The gland closes the neck of a gate valve's bonnet, holds the stem down against 13 kN and carries the seals above the collar. Heights are from the neck's flat top, 47 mm across. The iron neck has a 37.2 mm bore to −4, an M36x1.5 thread from there to −15, and a 32 mm pocket below −20. In the pocket lies the stem's thrust washer, its top at −26.5 mm; the play above it should be 0.1 to 0.3 mm.

The 19.92 mm stem turns inside. Water at 16 bar may reach both the stem and the thread, and neither way may leak. On top come a wiper, 26 mm across and 4 high, and a rubber dust cap, with a 37 mm skirt bore and a 36 mm bead, that snaps on just above the seating rim. A spanner must be able to remove the gland years later, with the valve in its pipe. We need 5,000 a year.

Brass doesn't rust into the iron neck and turns fast, so the gland is made from bar, with spigot, thread, bore and ring grooves in one chucking.

A 46 mm rim seats on the neck's top, which fixes the foot at −26.25 mm and the play at 0.25 mm. About 11 mm of thread carries the thrust: 13,000 / (π × 36 × 11 × 0.5) = 21 MPa in shear.

Three grooves in the 20 mm bore take O-rings of 2.5 mm cord, squeezed 18% on the stem. One more ring on the 31.92 mm spigot and one of 2 mm cord under the rim, both squeezed 20%, shut the way past the thread from below and above.

The 38 mm head has two flats 32 mm apart for the spanner, a recess for the wiper, and a 36 mm groove, 3 mm high, for the cap's bead. All grooves are open to a plain tool.

CAD program (FreeCAD, mm):

```python
"""Gland nut."""

import FreeCAD as App
import Part
from FreeCAD import Vector

JOINT = 98
NECK_H = 80
SHOULDER = 42.5
POCKET_D = 32
GLAND_THREAD = 36
RELIEF_W = 3
RIM_SEAT = 4
STEM_D = 20
PLAY = 0.08
COLLAR_H = 8
END_PLAY = 0.25
THRUST_T = 1.5
GLAND_D = 46
GLAND_RIM = 3
HEAD_D, HEAD_TOP, HEAD_FLATS = 38, 11, 32
RING_W = 3.3
RING_DEPTH = 2
RINGS_Z = (-14, -8, -2)
SPIGOT_RING_Z = -22
SPIGOT_TOP = -16
UNDERCUT_D = 34
CAP_GROOVE_D, FOOT_EDGE = 36, 0.2  # takes the bead in the cap's skirt; chamfers on the foot
WIPER_D = 26
WIPER_H = 4
NECK = JOINT + NECK_H
COLLAR = JOINT + SHOULDER + THRUST_T
GLAND_FOOT = COLLAR + COLLAR_H + THRUST_T + END_PLAY - NECK


def turned(points):
    """A body of revolution from its (radius, height) corners."""
    corners = [Vector(r, 0, z) for r, z in points]
    profile = Part.Face(Part.makePolygon(corners + corners[:1]))
    return profile.revolve(Vector(0, 0, 0), Vector(0, 0, 1), 360)


def ring(inner, outer, height, z):
    base = Vector(0, 0, z)
    return Part.makeCylinder(outer / 2, height, base).cut(Part.makeCylinder(inner / 2, height, base))


bore, spigot, thread, under, rim, head = STEM_D / 2, (POCKET_D - PLAY) / 2, GLAND_THREAD / 2, UNDERCUT_D / 2, GLAND_D / 2, HEAD_D / 2
part = turned([(bore + FOOT_EDGE, GLAND_FOOT), (spigot - FOOT_EDGE, GLAND_FOOT), (spigot, GLAND_FOOT + FOOT_EDGE),
               (spigot, SPIGOT_TOP), (thread - 1, SPIGOT_TOP), (thread, SPIGOT_TOP + 1),
               (thread, -RIM_SEAT), (under, -RIM_SEAT), (under, 0), (rim, 0), (rim, GLAND_RIM - 0.3), (rim - 0.3, GLAND_RIM),
               (head, GLAND_RIM), (head, HEAD_TOP - 0.5), (head - 0.5, HEAD_TOP), (WIPER_D / 2, HEAD_TOP), (WIPER_D / 2, HEAD_TOP - WIPER_H),
               (bore, HEAD_TOP - WIPER_H), (bore, GLAND_FOOT + FOOT_EDGE)])
for z in RINGS_Z:
    part = part.cut(Part.makeCylinder(bore + RING_DEPTH, RING_W, Vector(0, 0, z - RING_W / 2)))
part = part.cut(ring(POCKET_D - 2 * RING_DEPTH, GLAND_D, RING_W, SPIGOT_RING_Z - RING_W / 2))
part = part.cut(ring(CAP_GROOVE_D, GLAND_D, RELIEF_W, GLAND_RIM))
for y in (HEAD_FLATS / 2, -HEAD_FLATS / 2 - GLAND_D):  # spanner flats
    part = part.cut(Part.makeBox(GLAND_D, GLAND_D, HEAD_TOP, Vector(-GLAND_D / 2, y, GLAND_RIM)))

result = part.removeSplitter()
Part.show(result)
```
